- Turns with a plain 20 mm h7 shaft and carries it on balls. It must lock to the bare shaft and hold 1,330 N along it, in both directions of rotation.
- Datum: the plane of the balls. The machine wall is 15 mm behind it; the housing's face is 10.5 mm in front, and a key must reach the locking screws past that face.
- Eight 7.938 mm balls on a 34.5 mm circle, 0.02 mm of radial play, 6,650 N radial load.
- Rubber seal lips, 29.1 mm free, run 6.1 mm either side. They slide on over the ring's ends.
- Pressed discs with a 29.5 mm bore sit from 7.2 to 9.2 mm either side.
- Screws in stock: M4 × 6, cup point; at 2.2 N m each presses with 2,750 N.
- The finished bearing enters its housing on edge through a 45.8 mm opening, with 0.7 mm of sideways play.

The ring needs a hard raceway and threads that do not crack. I turn it from 100Cr6 tube, induction harden only the raceway zone, then grind and hone it.

The outside is 29.6 mm: the lips get 0.25 mm of squeeze a side and the discs a press fit. The raceway has a 4.1 mm radius and leaves 3.3 mm of wall over the bore.

The ring reaches 12.7 mm back, 2.3 mm short of the wall, and 18.3 mm forward, about as far as the 45.8 mm opening allows. Two M4 holes sit 14.3 mm forward, clear of the housing's face and 2 mm from the end. The 4.8 mm wall gives them about six turns of thread.

They stand 62° apart, so both screws push the shaft against the far side of the bore: 2 × 2,750 × 0.15 × (1 + cos 31°) = 1,530 N, still to be tested. Countersinks of 4.6 mm spare the lip as it slides over.

The model, in OpenSCAD:

```openscad
// Inner ring.

$fn = 96;

BORE = 20;  // ISO 9628, for an h7 shaft
BORE_ROUND = 1.3;
INNER_D = 29.6;  // UC 204
INNER_LONG = 18.3;
INNER_SHORT = 12.7;
INNER_ROUND = 0.8;
BALL_D = 7.938;
BALL_CIRCLE = 34.5;
RACE_R = 4.1;
RADIAL_PLAY = 0.02;  // set by matching balls to the gauged rings
INNER_RACE_D = BALL_CIRCLE - BALL_D - RADIAL_PLAY / 2;
SCREW_D = 4;
SCREW_Z = INNER_LONG - 4;
SCREW_ANGLES = [90, 28];
SCREW_SINK = 4.6;  // spares the seal lip as it passes over the holes
eps = 0.01;

// A place on a set screw's axis, z outward.
module screw_place(angle, r) {
    rotate([0, 0, angle])
        translate([r, 0, SCREW_Z])
            rotate([0, 90, 0])
                children();
}

module section() {
    difference() {
        hull() {
            for (z = [-INNER_SHORT + BORE_ROUND, INNER_LONG - BORE_ROUND])
                translate([BORE / 2 + BORE_ROUND, z])
                    circle(BORE_ROUND);
            for (z = [-INNER_SHORT + INNER_ROUND, INNER_LONG - INNER_ROUND])
                translate([INNER_D / 2 - INNER_ROUND, z])
                    circle(INNER_ROUND);
        }
        translate([INNER_RACE_D / 2 + RACE_R, 0])
            circle(RACE_R);
    }
}

// Screw hole with a 90 degree countersink, its top at z = 0.
module screw_hole() {
    rotate_extrude()
        polygon([
            [0, -BORE / 2],
            [SCREW_D / 2, -BORE / 2],
            [SCREW_D / 2, -(SCREW_SINK - SCREW_D) / 2],
            [SCREW_SINK / 2 + eps, eps],
            [0, eps]
        ]);
}

difference() {
    rotate_extrude()
        section();
    for (angle = SCREW_ANGLES)
        screw_place(angle, INNER_D / 2)
            screw_hole();
}
```
